A gripper carries metal inserts into a mould on five pins. This is the pin; 5000 a year.

It is fixed in a plastic holder. Let z = 0 be the floor of a cup in the holder's end, 10 mm across and 2.5 mm deep. Below the floor is a 6 mm hole, 7.5 mm deep, through which air arrives. The insert, bore 8 H9 and up to 50 g, slides over the pin until its face shuts the cup at z = 2.5. Vacuum in the cup then holds it, and air at 6 bar pushes it off.

The air has to get from the hole into the cup by way of the pin. All five share one 4 mm feed, and an empty place mustn't rob the others of vacuum. The insert has to go on without a search, and it rubs on the pin at each cycle.

The air's path shapes this pin. A 2.5 mm bore comes up from below and ends level with the cup's mouth. One 0.8 mm cross hole, at half the cup's depth, lets it out. Five such holes have 5 x 0.5 = 2.5 mm², a fifth of the feed's 12.6 mm², so an open one takes little from the rest.

The shank is 6.06 mm across and 7 mm long. It presses into the plastic with 0.06 mm, against a blow-off force of at most 50 mm² x 0.6 = 30 N, since air can creep under the nose too. The wider nose seats on the cup's floor and sets the depth.

The nose is 7.95 mm across, which slides freely in 8 H9. It reaches z = 18.5, so 16 mm guide the insert, and a 0.6 mm chamfer helps it on. Free-cutting brass turns and drills quickly, and slides well against steel inserts; brass ones will wear it sooner.

CAD program (FreeCAD, mm):

```python
"""Holder pin. Here z = 0 is the holder's other end, 33.5 mm below the cup's floor."""

import FreeCAD as App
import Part
from FreeCAD import Vector

SLIP = 0.05
LEAD_IN = 0.4
HOLDER_BODY = 36
HOLDER_NOSE_D = 8
HOLDER_LENGTH = 52
HOLDER_CUP, HOLDER_SHANK, SHANK_PRESS = (10, 2.5), (6, 7), 0.06
HOLDER_BORE, THROTTLE = 2.5, 0.8  # five open throttles are a fifth of the feed's area, so an empty holder takes little from the others


def holder_pin_profile():
    shank, nose, floor = (HOLDER_SHANK[0] + SHANK_PRESS) / 2, (HOLDER_NOSE_D - SLIP) / 2, HOLDER_BODY - HOLDER_CUP[1]
    bottom = floor - HOLDER_SHANK[1]
    return [
        (0, bottom),
        (shank - LEAD_IN, bottom),
        (shank, bottom + LEAD_IN),
        (shank, floor),
        (nose, floor),
        (nose, HOLDER_LENGTH - 0.6),
        (nose - 0.6, HOLDER_LENGTH),
        (0, HOLDER_LENGTH),
    ]


profile = holder_pin_profile()
points = [Vector(r, 0, z) for r, z in profile]
section = Part.Face(Part.makePolygon(points + points[:1]))
pin = section.revolve(Vector(0, 0, 0), Vector(0, 0, 1), 360)

bore = Part.makeCylinder(HOLDER_BORE / 2, HOLDER_SHANK[1] + HOLDER_CUP[1], Vector(0, 0, profile[0][1]))
pin = pin.cut(bore)

throttle_hole = Part.makeCylinder(
    THROTTLE / 2,
    HOLDER_NOSE_D / 2,
    Vector(HOLDER_NOSE_D / 2, 0, HOLDER_BODY - HOLDER_CUP[1] / 2),
    Vector(-1, 0, 0),
)
pin = pin.cut(throttle_hole)

result = pin
Part.show(result)
```
